- Closes the top of a spraying drone's rear frame, over a circuit board, and leaves the battery free to lift straight out.
- Datum: midway between the four rotors, at the height of the frame's rim, x forward, z up.
- Frame rim at z = 0: widest at about y = ±180 near x = -168, its wall ending at x = -258; a ledge 132 mm wide reaches on to x = -270.
- Arm forks bear on the frame's slanting sides, on the line from (-167, ±181) to (-216, ±143), and rise to z = 5.
- Battery head: 254 mm wide, back edge at x = -182.5; a plug housing 66 mm wide reaches on to x = -223.
- Fixing: M4 screws from above at (-149, ±175); 3.5 mm thread-forming screws from below at (-264, ±60).
- Two 2.5 mm plates on the rim pass under the edge at x = -142, y = 132 to 160 on both sides.
- Keep below z = 40, so that a hand reaches the battery.
- Sun, rain, spray drift, rinsing.
- 8,000 a year.

This cover carries no load but stands in sun and spray, so it is moulded in ASA with a 2 mm wall. It rises 31 mm above the rim, which leaves the battery's top within reach. The skin leans inward more and more toward the top, so it leaves the mould freely and sheds water.

The opening follows the battery with 2 mm or more of clearance and widens upward by 2°. A wall runs from its edge down to the rim all round the cut, so water that falls in beside the battery doesn't spread under the cover. What falls in around the plug can still reach a board below it, so the board's designer is asked for a silicone coating about 0.1 mm thick on both faces. The contacts can't be coated, and stay open to what gets that far.

At the back, the cover's edge stands out past the frame's wall and past the ledge for the rear screws. This leaves a slot, open from below, where rinsing water would get in: up to 14 mm wide on each side of the ledge and up to 5 mm behind it. So a second wall comes down inside the cover onto the frame's own wall, at x = -257. It joins the skin at y = ±131, past the slot's ends at y = ±128. What comes up the slot meets a closed pocket and falls out again. The wall is 1 mm thick at its foot and about 1.4 mm at the skin, so it leaves the mould and hardly marks the outside. Like the cover's edge, it rests on the frame without a seal. The model below is of the cover alone.

At the front, two ears 2.5 mm thick take the M4 screws. At the back, the screws come from below into 7 mm posts with 2.8 mm pilots, so no heads show there. Notches 2.8 mm high let the plates pass under the edge.

The model, in build123d:

```python
"""Tail cover. z = 380 is the frame's rim, the brief's z = 0."""

import math
from build123d import *

RIM = 380
REAR_WALL = -188
TAIL_EAR = (-149, 175)
TAIL_BOSS = (-264, 60)
GUSSET = 2.5
COVER_WALL = 2
TAIL_LEVELS = [(RIM, 0, [(-141, 163), (-168, 180), (-216, 142.5), (-268, 104), (-277, 45)]),
               (394, 22, [(-144, 157), (-170, 171), (-215, 138), (-264, 101), (-273, 44)]),
               (406, 58, [(-153, 142), (-174, 149), (-210, 124), (-250, 91), (-258, 41)]),
               (411, 90, [(-164, 114), (-182, 118), (-206, 102), (-230, 76), (-236, 36)])]
GUSSET_NOTCHES = {1: (118, 146, 35), -1: (-142, 146.4, 30)}
BATTERY_HEAD = 254
# Left halves of the splash wall's two faces; it stands on the frame's wall and turns out to the skin past the slot's end
SPLASH_BACK = [(-231.4, 134.4), (-225.7, 128.1), (-257.5, 99.8)]
SPLASH_FRONT = [(-230.6, 135.1), (-224.3, 128), (-256.5, 99.3)]
SIDES = (-1, 1)
CUT = Mode.SUBTRACT


def sin(degrees):
    return math.sin(math.radians(degrees))


def cos(degrees):
    return math.cos(math.radians(degrees))


def tan(degrees):
    return math.tan(math.radians(degrees))


def rectangle(length, width, x=0, y=0):
    return [(x + a * length / 2, y + b * width / 2) for a, b in ((1, -1), (1, 1), (-1, 1), (-1, -1))]


def mirrored(half):
    """An outline, or a set of spots, from its left half."""
    return [*half, *[(p[0], -p[1], *p[2:]) for p in reversed(half)]]


def outline(corners, radius, z=0, inset=0):
    """A closed anticlockwise wire with round corners; a corner's third number is a radius of its own."""
    spots, runs = [Vector(c[0], c[1], z) for c in corners], []
    for k, spot in enumerate(spots):
        come, go = (spot - spots[k - 1]).normalized(), (spots[(k + 1) % len(spots)] - spot).normalized()
        turn = math.atan2(come.cross(go).Z, come.dot(go))
        inward = Vector(0, 0, 1).cross(come + go).normalized()
        spot += inward * (inset / math.cos(turn / 2))
        r = corners[k][2] if len(corners[k]) > 2 else radius
        r = r and max(r - inset * math.copysign(1, turn), 0.4)
        lead, bulge = r * math.tan(abs(turn) / 2), math.copysign(r / math.cos(turn / 2) - r, turn)
        runs.append([spot - come * lead, spot + inward * bulge, spot + go * lead] if r else [spot])
    edges = []
    for k, run in enumerate(runs):
        edges += [Edge.make_line(runs[k - 1][-1], run[0]), *([Edge.make_three_point_arc(*run)] if len(run) > 1 else [])]
    return Wire(edges)


def prism(corners, radius, z0, z1, draft=0, inset=0, edge=0, plane=Plane.XY, mode=Mode.ADD):
    """An outline drawn at z0 and extruded to z1, narrowing by the draft, with its far edge rounded."""
    solid = Solid.make_loft([outline(corners, radius, z0, inset), outline(corners, radius, z1, inset + abs(z1 - z0) * tan(draft))], ruled=True)
    if edge:
        solid = solid.fillet(edge, solid.edges().filter_by_position(Axis.Z, z1 - 0.001, z1 + 0.001))
    return add(plane * solid, mode=mode)


def pegs(spots, diameter, z0, z1, draft=0, plane=Plane.XY, mode=Mode.ADD):
    """Round bosses that have their diameter at z0 and narrow toward z1."""
    height, solids = abs(z1 - z0), []
    for x, y in spots:
        foot = Plane((x, y, z0), x_dir=(cos(37), sin(37), 0), z_dir=(0, 0, z1 - z0))
        solids.append(plane * (Solid.make_cone(diameter / 2, diameter / 2 - height * tan(draft), height, foot) if draft else Solid.make_cylinder(diameter / 2, height, foot)))
    return add(solids, mode=mode)


def holes(spots, diameter, z0, z1, draft=0, plane=Plane.XY):
    return pegs(spots, diameter, z0, z1, draft, plane, CUT)


def sculpted(levels, radius, wall=0, mode=Mode.ADD):
    """A cover's smooth skin through its levels; with a wall, the room under that skin."""
    return add(Solid.make_loft([outline(mirrored(half), radius, z - wall * sin(slope), wall * max(cos(slope), 0.3)) for z, slope, half in levels]), mode=mode)


PILOT = 2.8


def cover_ears(spot, toward, z0, z1):
    """A screw ear on each side, reaching from its hole toward the wall."""
    for side in SIDES:
        prism(rectangle(18, 12, 3), 5, z0, z1, 3, plane=Plane((spot[0], side * spot[1], 0), x_dir=(cos(toward), side * sin(toward), 0), z_dir=(0, 0, 1)))


def gusset_notches(fore, mode=CUT):
    """In the cover's rim, where the 2.5 mm plates (gussets) pass under it."""
    x, y, width = GUSSET_NOTCHES[fore]
    for side in SIDES:
        prism(rectangle(12, width, x, side * y), 0, RIM - 1, RIM + GUSSET + 0.3, 5, mode=mode)


def tail_body(wall=0):
    opening = mirrored([(-100, BATTERY_HEAD / 2 + 2), (REAR_WALL + 2, BATTERY_HEAD / 2 + 2), (REAR_WALL + 2, 35), (-225, 35)])
    with BuildPart() as body:
        sculpted(TAIL_LEVELS, 12, wall)
        prism(opening, 7, RIM - 1, 420, -2, -wall, mode=CUT)  # the battery's head drops through here
    return body.part


with BuildPart() as room:
    add(tail_body(COVER_WALL))
    pegs(mirrored([TAIL_BOSS]), 7, RIM, 420, -1, mode=CUT)
    prism(mirrored(SPLASH_BACK) + mirrored(SPLASH_FRONT)[::-1], 0, RIM, 420, -0.5, mode=CUT)  # keeps out rinsing water from the slot behind the frame
with BuildPart() as cover:
    add(tail_body())
    cover_ears(TAIL_EAR, -130, RIM, RIM + 2.5)
    add(room.part, mode=CUT)
    gusset_notches(-1)
    holes(mirrored([TAIL_EAR]), 5, RIM, RIM + 2.5)
    holes(mirrored([TAIL_BOSS]), PILOT, RIM, RIM + 13, 0.5)

result = cover.part
```
